Carry the light of two LEDs on a router's board to two windows in its front bezel, without mixing them. In mm: x from the bezel's middle, y from its lower edge, z forward from the chassis face.

- LEDs: x -70.5 and -51.5, y 11.5, front at z -2, shining forward.
- Chassis: 1 mm sheet behind z 0, with a 7 x 4.5 opening before each LED.
- Bezel floor: z 9.5 to 12, with a 5.7 x 3.5 oblong hole in line with each LED.
- Windows: 3.7 x 2 in an opaque grey label at z 12, which may lie 0.5 off along x and 0.3 along y.
- Two plastic pegs, 2.5 diameter and 5.8 long with a 0.5 root radius, stand back from the floor at y 21, above the holes.
- Free room behind the floor: x -87 to -45, y 7 to 25.9.
- V-1 or better; 0 to 40 °C; 100,000 a year.

Two solid guides joined by a bar make one piece to handle, moulded in transparent PC V0. A smoke tint keeps an unlit window grey.

Each guide is 5.2 x 3 mm, which still covers its window when the label is off by its full play. It ends flat at z -1.5, 0.5 mm before the LED, and at z 11.8, 0.2 mm behind the label. It has 0.25 mm of room in the floor hole.

A straight bar between the guides would lead light across. This one runs at y 21, 9.5 mm above them, and drops a leg to each, so light that strays through it must turn two corners.

The 1.5 mm bar sits on the pegs through 2.75 mm holes. Their 0.5 mm chamfers clear the peg roots, and the peg ends are heat-formed over the bar. The polished mould parts at the back of the bar, from which everything drafts at 0.6 degrees. The gate is on the bar's edge, clear of the optical ends.

CAD program (FreeCAD, mm):

```python
"""Light pipe."""

import math

import FreeCAD as App
import Part
from FreeCAD import Vector

DEPTH, WALL = 15, 2.5
DRAFT = 0.6
RECESS_DEPTH = 3
FLOOR = DEPTH - RECESS_DEPTH
FLOOR_BACK = FLOOR - WALL
WINDOW_X, WINDOW_Y, WINDOW_PITCH = -61, 11.5, 19
WINDOWS = [(WINDOW_X + side * WINDOW_PITCH / 2, WINDOW_Y) for side in (-1, 1)]
GUIDE_L, GUIDE_W, GUIDE_R = 5.2, 3, 0.3  # larger than the windows by more than the overlay's play
TIP_GAP = 0.2
GUIDE_REACH = 1.5  # through slots of 7 x 4.5 in the chassis front, to 0.5 before the LEDs
BAR_T, BAR_W, LEG_W, LEG_R = 1.5, 8, 6.5, 1
PEG_HOLE = 2.75
PEG_Y = 21
PEG_LEAD = 0.5
PEGS = [(x, PEG_Y) for x, _ in WINDOWS]
BAR_BACK = FLOOR_BACK - BAR_T

SLOPE = math.tan(math.radians(DRAFT))


def outline(runs, z):
    """Closed wire at height z, from lines (2 points) and arcs (3 points)."""
    edges = []
    for run in runs:
        points = [Vector(x, y, z) for x, y in run]
        curve = Part.LineSegment(*points) if len(points) == 2 else Part.Arc(*points)
        edges.append(curve.toShape())
    return Part.Wire(edges)


def bar_outline(z, inset):
    """Bar with a leg down to each window, drawn in by inset."""
    x = PEGS[0][0]
    bar_r = BAR_W / 2 - inset
    leg_r = LEG_W / 2 - inset
    fillet_r = LEG_R + inset
    # centres of the fillets between bar and leg, from the peg
    reach = BAR_W / 2 + LEG_R
    side = LEG_W / 2 + LEG_R
    angle = math.acos(side / reach)
    drop = reach * math.sin(angle)
    diagonal = fillet_r * math.sqrt(0.5)

    bar_end = (x - bar_r * math.cos(angle), PEG_Y - bar_r * math.sin(angle))
    outer_mid = (
        x - side + fillet_r * math.cos(angle / 2),
        PEG_Y - drop + fillet_r * math.sin(angle / 2),
    )
    outer_end = (x - leg_r, PEG_Y - drop)
    inner_start = (x + leg_r, PEG_Y - reach)
    inner_mid = (x + side - diagonal, PEG_Y - reach + diagonal)
    inner_end = (x + side, PEG_Y - bar_r)

    left = [
        [(x, PEG_Y + bar_r), (x - bar_r, PEG_Y), bar_end],
        [bar_end, outer_mid, outer_end],
        [outer_end, (x - leg_r, WINDOW_Y)],
        [(x - leg_r, WINDOW_Y), (x, WINDOW_Y - leg_r), (x + leg_r, WINDOW_Y)],
        [(x + leg_r, WINDOW_Y), inner_start],
        [inner_start, inner_mid, inner_end],
    ]
    right = [[(2 * WINDOW_X - px, py) for px, py in reversed(run)] for run in reversed(left)]
    bottom = [left[-1][-1], right[0][0]]
    top = [right[-1][-1], left[0][0]]
    return outline(left + [bottom] + right + [top], z)


def guide_outline(x, y, z, inset):
    """Slot around a window, drawn in by inset."""
    r = GUIDE_W / 2 - inset
    half = (GUIDE_L - GUIDE_W) / 2
    return outline(
        [
            [(x - half, y - r), (x + half, y - r)],
            [(x + half, y - r), (x + half + r, y), (x + half, y + r)],
            [(x + half, y + r), (x - half, y + r)],
            [(x - half, y + r), (x - half - r, y), (x - half, y - r)],
        ],
        z,
    )


def guide(x, y, z_start, z_end):
    """Drafted guide, narrowing from z_start to z_end."""
    inset = abs(z_end - z_start) * SLOPE
    return Part.makeLoft(
        [guide_outline(x, y, z_start, 0), guide_outline(x, y, z_end, inset)], True, True
    )


# off the guides' line, so that little light crosses
bar = Part.makeLoft(
    [bar_outline(BAR_BACK, 0), bar_outline(FLOOR_BACK, BAR_T * SLOPE)], True, True
)
peg_holes = [
    Part.makeCone(PEG_HOLE / 2, PEG_HOLE / 2 + BAR_T * SLOPE, BAR_T, Vector(x, y, BAR_BACK))
    for x, y in PEGS
]
pipe = bar.cut(peg_holes)
rims = [e for e in pipe.Edges if e.isClosed() and e.CenterOfMass.z > FLOOR_BACK - 0.01]
pipe = pipe.makeChamfer(PEG_LEAD, rims)  # leads the pegs in and clears their roots

# tips, just behind the overlay
tips = [guide(x, y, FLOOR_BACK, FLOOR - TIP_GAP) for x, y in WINDOWS]
# guides, flat toward the router's LEDs
guides = [guide(x, y, BAR_BACK, -GUIDE_REACH) for x, y in WINDOWS]

result = pipe.multiFuse(tips + guides).removeSplitter()
ends = [e for e in result.Edges if e.CenterOfMass.z < -GUIDE_REACH + 0.01]
result = result.makeFillet(GUIDE_R, ends)
Part.show(result)
```
